A hollow shaft carries the drive from a robot's forearm into its wrist and must unplug when the wrist comes off. Distances run backward from the wrist's centre.

- Front: a bevel gear of 30 bore from 38 to 55, on a key 8 x 5 x 16 with its middle at 45. Ball bearings of 30 bore at 56 to 69 and 109 to 122.
- Rear: a splined socket, module 0.8, 37 teeth, with its mouth at 412 and 22 deep.
- Around it: a sleeve of 36 bore from 296 to 399, at another speed.
- Inside it: a 15 mm shaft in needle bearings 21 outside, at 35 to 51 and 94 to 110, and a ball bearing 24 x 5 at 422 to 427. Its thrust bearing, 28 across, rests on our front end at 34.

Peak torque 46 N m, 2350 rpm, greased. The gear pushes 1.5 kN sideways at 31, and the inner shaft 2.2 kN at 17. 300 a year.

The shaft runs from 427 to 34, so it is 393 mm long. It is turned from 42CrMo4, then hobbed for its spline, milled for the key and ground on its seats.

The rear end is a 16 mm spline, of which 15 enter the socket. Next to it a neck of 27.2 lets the hob run out. With a bore of 19.05 the neck sees 46,000 x 13.6 / 40,800 = 15 MPa in torsion.

The long middle is 31.75 across. It leaves 2 mm in the sleeve. As the shoulder for the rear ball bearing it is too low: it stands (31.75 - 30.01) / 2 = 0.87 mm high, but the corners of a 30 x 55 x 13 bearing are rounded by at least 1 mm, so the flat of its ring finds no hold. A collar 36.5 across, from 126 to 122, gives that hold. Its chamfer of 0.8 leaves a flat face up to 36.5 - 1.6 = 34.9, and the bearing needs 34.6; a collar of 35 would leave only 33.4. For the collar's sake the shaft is turned from a bar of 40. From the collar to the front it is 30.01 for the two bearings and the gear.

Inside, a seat of 23.99 takes the ball bearing, and a bore of 20.98 holds the needle cups by a press of 0.02. This makes the weak spot: under the key seat only 12 - 10.5 = 1.5 mm of wall is left. This place should be tested at peak torque and side load.

The model, in build123d:

```python
"""The hollow shaft, along Z. The wrist's centre is z = 0 and +z points forward, so a distance of 34 in the brief is z = -34."""

import math
from typing import NamedTuple
from build123d import *

def polar(radius, angle):
    return radius * math.cos(math.radians(angle)), radius * math.sin(math.radians(angle))


def above(z, x=0, y=0):
    return Plane((x, y, z), (1, 0, 0), (0, 0, 1))


def radial(radius, z, angle=0):
    """The face tangent to a round piece whose axis is Z."""
    return Plane((*polar(radius, angle), z), (0, 0, 1), (*polar(1, angle), 0))


LEAD_IN = 0.8  # chamfer on the turned corners of the shaft and its bore
NOSE_ANGLE = 20
SLIP = 0.04  # off the diameter of a spigot, whose seat is H7
PRESS = 0.02  # on the diameter of a pressed seat
SNUG = 0.01  # on the diameter of a ball bearing's turned seat
BACKLASH = 0.06  # of the module


class Round(NamedTuple):
    """A turned piece along Z from start: steps are (diameter, end); grooves, and undercuts in the bore, are (diameter, from, to).
    nose is (z, diameter): the end that leads a seal's lip on. cove is (z, radius): the rounded corner of a shoulder."""

    start: float
    outside: list
    inside: list = ()
    grooves: list = ()
    edge: float = 0.5
    undercuts: list = ()
    nose: tuple = (None, 0)
    cove: tuple = (None, 0)

    @property
    def end(self):
        return self.outside[-1][1]

    def contour(self, inner=False):
        """(radius, z) along the outside or the bore, with an outer corner chamfered where its step is higher than twice the edge."""
        steps, way = (self.inside or [(0, self.end)], -1) if inner else (self.outside, 1)
        points, begin = [], self.start
        for k, (d, end) in enumerate(steps):
            drops = [way * (d - steps[n][0]) / 2 if 0 <= n < len(steps) else math.inf for n in (k - 1, k + 1)]
            cuts = [(self.edge, self.edge) if d and drop > 2 * self.edge else (0, 0) for drop in drops]
            if self.nose[0] in (begin, end) and not inner:
                drop = (d - self.nose[1]) / 2
                cuts[self.nose[0] == end] = drop, drop / math.tan(math.radians(NOSE_ANGLE))
            (rise, first), (fall, last) = cuts
            points += [(d / 2 - way * rise, begin)] * bool(first) + [(d / 2, begin + first), (d / 2, end - last)] + [(d / 2 - way * fall, end)] * bool(last)
            begin = end
        return points


class Key(NamedTuple):
    """A parallel key, DIN 6885 A, on the +X side of a shaft; z is its middle, and play its room in the hub."""

    shaft: float
    z: float
    length: float
    width: float
    height: float
    sunk: float
    play: float = SLIP

    @property
    def floor(self):
        return self.shaft / 2 - self.sunk

    @property
    def seat(self):
        """Its P9 seat in the shaft."""
        return self._replace(width=self.width - PRESS)

    @property
    def roof(self):
        return self.floor + self.height + 0.3


class Gear(NamedTuple):
    """Involute teeth of 20 degrees, of a spur gear or a spline, from z = 0 to width."""

    module: float
    teeth: int
    width: float

    @property
    def tip(self):
        return self.module * (self.teeth + 2)

    @property
    def root(self):
        return self.module * (self.teeth - 2.5)

    @property
    def socket(self):
        """Bore and root diameter of the splined socket that it slides into."""
        return round(self.module * (self.teeth - 1.8), 1), self.module * (self.teeth + 2.4)

    @property
    def backlash(self):
        return BACKLASH * self.module

    def meshing(self, mate, toward=0, phase=0):
        """The angle of the mate's first tooth, when it lies toward an angle from this gear, whose own is at phase."""
        return (toward + 180 + ((toward - phase) * self.teeth + 180) / mate.teeth) % (360 / mate.teeth)


def turned_section(shape):
    with BuildSketch(Plane.XZ) as sketch:
        with BuildLine():
            Polyline(shape.contour() + shape.contour(inner=True)[::-1], close=True)
        make_face()
        if shape.cove[1]:
            fillet(sketch.vertices().filter_by(lambda corner: abs(corner.Y - shape.cove[0]) < 1e-6).sort_by(Axis.X)[0], shape.cove[1])
        for d, begin, end in shape.grooves:
            with Locations((d / 2, begin)):
                Rectangle(d, end - begin, align=Align.MIN, mode=Mode.SUBTRACT)
        for d, begin, end in shape.undercuts:
            with Locations((0, begin)):
                Rectangle(d / 2, end - begin, align=Align.MIN, mode=Mode.SUBTRACT)
    return sketch.sketch


FOREARM_LENGTH = 1202
SHAFT_END = {4: 820, 5: 790, 6: 762}
SPLINES = {4: Gear(1, 53, 18), 5: Gear(0.8, 37, 16), 6: Gear(0.8, 16, 16)}
SPLINE_NECK = 12
SPLINE_AT = {axis: SHAFT_END[axis] - spline.width + 1 for axis, spline in SPLINES.items()}


class Mitre(NamedTuple):
    """A bought mitre gear with its cone's apex at the origin and its hub toward -z."""

    module: float
    teeth: int
    face: float
    bore: float
    hub: float
    shoulder: float
    back: float
    key: Key
    shim: float

    @property
    def seat(self):
        """From its apex to the face that its shims lie on."""
        return self.back + SHIM


SHIM = 1  # DIN 988 rings behind each mitre gear, picked in steps of 0.05 until contact and backlash are right
LARGE_MITRE = Mitre(2.5, 28, 10, 30, 46, 38, 55, Key(30, -45, 16, 8, 5, 3), 42)
SMALL_MITRE = Mitre(2, 20, 8, 15, 26, 17.6, 29, Key(15, -22.5, 10, 5, 5, 3), 21)
NECK_BEARINGS_AT = (-LARGE_MITRE.seat - 13, -122)
STUB_COLLAR = (36.5, 4)  # diameter and length of the rear ball bearing's shoulder: inside its chamfer 34.9 is flat, and the bearing needs 34.6
NEEDLES, THRUST = (15, 21, 16), (15, 28, 4)  # bore, outside, width
STUB_FRONT = -SMALL_MITRE.seat - THRUST[2]
NEEDLES_AT = (STUB_FRONT - 1 - NEEDLES[2], STUB_FRONT - 76)
STUB_AT = {axis: SPLINE_AT[axis] - FOREARM_LENGTH for axis in (5, 6)}
STUB_NECKS = {axis: (round(SPLINES[axis].root - 0.4, 1), x + SPLINES[axis].width, x + SPLINES[axis].width + SPLINE_NECK) for axis, x in STUB_AT.items()}
MIDDLE_STUB = Round(
    STUB_AT[5],
    [(SPLINES[5].tip, STUB_NECKS[5][2]), (31.75, NECK_BEARINGS_AT[1] - STUB_COLLAR[1]), (STUB_COLLAR[0], NECK_BEARINGS_AT[1]), (30 + SNUG, STUB_FRONT)],
    [(24 - SNUG, STUB_AT[5] + 5), (19.05, NEEDLES_AT[1] - 1), (NEEDLES[1] - PRESS, STUB_FRONT)],
    [STUB_NECKS[5]],
    LEAD_IN,
)


def turn(shape):
    revolve(turned_section(shape), Axis.Z)


def key_outline(key):
    with BuildSketch(radial(key.floor, key.z)) as sketch:
        SlotOverall(key.length, key.width)
    return sketch.sketch


def key_seat(key):
    extrude(key_outline(key.seat), key.height, mode=Mode.SUBTRACT)


def half_tooth(module, teeth, radius):
    """Half the angle that an involute tooth takes at a radius, less its share of the backlash."""
    pitch_radius, pressure = module * teeth / 2, math.radians(20)
    flank = math.acos(min(1, pitch_radius * math.cos(pressure) / radius))
    involute = lambda angle: math.tan(angle) - angle
    return math.degrees((math.pi / 2 - BACKLASH) * module / (2 * pitch_radius) + involute(pressure) - involute(flank))


def cut_teeth(gear, begin):
    module, radius, pitch = gear.module, gear.module * gear.teeth / 2, 360 / gear.teeth
    root, foot = radius - 1.25 * module, max(radius - 0.9 * module, radius * math.cos(math.radians(20)))
    flank = [(r, half_tooth(module, gear.teeth, r)) for r in (foot, radius + module / 4, radius + 1.2 * module)]
    floor = flank[0][1] + math.degrees(0.2 * module / root)
    with BuildSketch() as gap:
        with BuildLine():
            for side in (lambda angle: angle, lambda angle: pitch - angle):
                Line(polar(root, side(floor)), polar(foot, side(flank[0][1])))
                ThreePointArc(*(polar(r, side(angle)) for r, angle in flank))
            for r, angle in ((root, floor), flank[-1]):
                Line(polar(r, angle), polar(r, pitch - angle))
        make_face()
    with BuildSketch(above(begin - 1)) as gaps:
        with PolarLocations(0, gear.teeth):
            add(gap.sketch)
    extrude(gaps.sketch, gear.width + 2, mode=Mode.SUBTRACT)


with BuildPart() as stub:
    turn(MIDDLE_STUB)
    key_seat(LARGE_MITRE.key)
    cut_teeth(SPLINES[5], MIDDLE_STUB.start)

result = stub.part
```
